A stepping motor's rotor is a pack of four toothed cores with two ring magnets, poled north, south, south, north. Design the core; 80,000 a year.

From the rotor's axis: the stator's bore is 50 mm, with teeth 1.3 mm wide on a 7.2 degree pitch, and the radial gap is to be 0.1 mm. The shaft's seat is 18.02 mm and takes the core by a press fit. The magnets are 44 mm outside, 18.2 inside and 2 mm thick, bonded to the cores' flat ends. The whole pack is 42 mm long.

The pack is bonded on a mandrel with two 3 mm pins, opposite each other at radius 15.5 mm. South teeth must stand half a pitch, 3.6 degrees, from north teeth. We want to pay for one set of tooling. The motor starts and stops all day, so keep inertia down: no more than 1,600 g cm² for the four cores.

Four cores share 42 mm less two 2 mm magnets, so each is 9.5 mm long: 19 interlocked sheets of 0.5 mm electrical steel, stamped.

A 7.2 degree pitch means 50 teeth. They are 1.3 mm wide like the stator's, 1.2 mm deep, and end at 49.8 mm across for the 0.1 mm gap. Two 3 mm index holes fit the mandrel's pins, and the tooth pattern stands a quarter pitch, 1.8 degrees, off their line. Turned over on the same pins, the core has its teeth 1.8 degrees off the other way. That makes the 3.6 degrees between north and south with a single die.

Six 8 mm holes at radius 17 mm take about 260 g cm² off the four cores and leave them near 1,280. The 18 mm bore is 0.02 mm smaller than the shaft's seat for the press fit. Bore and teeth are stamped with stock and ground, as stamping alone would not hold a 0.1 mm gap.

CAD program (FreeCAD, mm):

```python
"""Rotor core. The teeth stand a quarter pitch off the index holes, so a south core, turned over on the same pins, is half a pitch off."""

import math

import FreeCAD as App
import Part
from FreeCAD import Vector

BORE, AIR_GAP, TEETH, TOOTH_W, TOOTH_H = 50, 0.1, 50, 1.3, 1.2
CORE_L, CORE_BORE, CORE_HOLE, CORE_HOLE_AT = 9.5, 18, 8, 17
INDEX_AT, INDEX_D = 15.5, 3
INDEX_PINS = [Vector(INDEX_AT, 0, 0), Vector(-INDEX_AT, 0, 0)]
stock = 0

tip = BORE / 2 - AIR_GAP
bottom = Vector(0, 0, -CORE_L / 2)


def rim_point(radius, angle, offset=0):
    """Point on a circle, offset sideways from the radial line at angle."""
    a = math.radians(angle) + math.asin(offset / radius)
    return Vector(radius * math.cos(a), radius * math.sin(a), -CORE_L / 2)


# 19 interlocked laminations, drawn solid
root_r, tip_r = tip - TOOTH_H, tip + stock
pitch = 360 / TEETH
edges = []
for i in range(TEETH):
    angle = 90 / TEETH + i * pitch
    root_1 = rim_point(root_r, angle, -TOOTH_W / 2)
    tip_1 = rim_point(tip_r, angle, -TOOTH_W / 2)
    tip_2 = rim_point(tip_r, angle, TOOTH_W / 2)
    root_2 = rim_point(root_r, angle, TOOTH_W / 2)
    next_root = rim_point(root_r, angle + pitch, -TOOTH_W / 2)
    edges += [
        Part.LineSegment(root_1, tip_1).toShape(),
        Part.Arc(tip_1, rim_point(tip_r, angle), tip_2).toShape(),
        Part.LineSegment(tip_2, root_2).toShape(),
        Part.Arc(root_2, rim_point(root_r, angle + pitch / 2), next_root).toShape(),
    ]
core = Part.Face(Part.Wire(edges)).extrude(Vector(0, 0, CORE_L))

holes = [Part.makeCylinder(CORE_BORE / 2 - stock, CORE_L, bottom)]
for i in range(6):
    holes.append(Part.makeCylinder(CORE_HOLE / 2, CORE_L, rim_point(CORE_HOLE_AT, 30 + i * 60)))
for pin in INDEX_PINS:
    holes.append(Part.makeCylinder(INDEX_D / 2, CORE_L, pin + bottom))
core = core.cut(holes)

result = core
Part.show(result)
```
